Our bowl feeder stands on four rubber mounts, and each mount needs a foot that can be screwed down to the buyer's stand. The stands have M6 holes, in a pattern that differs from buyer to buyer. We want to catch holes up to 60 mm from a mount's axis.

Each mount is 32 mm across, with a central M8 thread 13 mm deep in its underside. The first 2 mm of that depth are opened out to 9.5 mm, which leaves room for the collar of a weld stud.  The mounts sit 190 mm from the machine's axis and the iron base above them ends at 220 mm, so a screwdriver only reaches what lies outside that. The bench space is 700 x 700 mm.

The machine weighs 68 kg and holds 5 kg of caps, so a foot carries 73 x 9.81 / 4 = 179 N, with vibration at 88 Hz. It stands indoors, in the dry. We need 800 a year.

No fixed hole would suit every stand, so the foot swings about the mount and has a slot along its length. Between them they cover any M6 hole that lies outside the base and 34 to 64 mm from the mount's axis. With the foot pointing straight out, the nearest screw sits at 190 + 34 = 224 mm, just outside the base. The four feet then span 532 mm, well within the bench space.

It is laser cut from 3 mm S235 sheet. The load only squeezes it: 179 N over the 733 mm² of the mount's face, without the mouth of its thread, is 0.2 MPa. The hub is 42 mm across and shows 5 mm all round the mount. I leave it without a hole, because an M8 stud can be welded to its upper face and the underside stays flat on the stand. The tip has a radius of 12 mm, which leaves 8.5 mm of steel round the end of the 7 mm slot. Blackening follows the stud weld.

The part in CadQuery (millimetres):

```python
"""Foot."""

import math
import cadquery as cq

FOOT_T = 3
FOOT_HUB_R = 21
FOOT_TIP_R = 12
FOOT_SLOT_AT, FOOT_SLOT_RUN, FOOT_SLOT_W = 49, 30, 7  # for M6 holding-down screws


def teardrop(hub_r, tip_r, length):
    """Two circles, the smaller one along x, and their tangents."""
    flank = math.acos((hub_r - tip_r) / length)
    c, s = math.cos(flank), math.sin(flank)
    return (
        cq.Workplane("XY")
        .moveTo(hub_r * c, hub_r * s)
        .threePointArc((-hub_r, 0), (hub_r * c, -hub_r * s))
        .lineTo(length + tip_r * c, -tip_r * s)
        .threePointArc((length + tip_r, 0), (length + tip_r * c, tip_r * s))
        .close()
    )


foot = (
    teardrop(FOOT_HUB_R, FOOT_TIP_R, FOOT_SLOT_AT + FOOT_SLOT_RUN / 2)
    .extrude(FOOT_T)
    .cut(
        cq.Workplane("XY")
        .center(FOOT_SLOT_AT, 0)
        .slot2D(FOOT_SLOT_RUN + FOOT_SLOT_W, FOOT_SLOT_W)
        .extrude(FOOT_T)
    )
)

result = foot
```
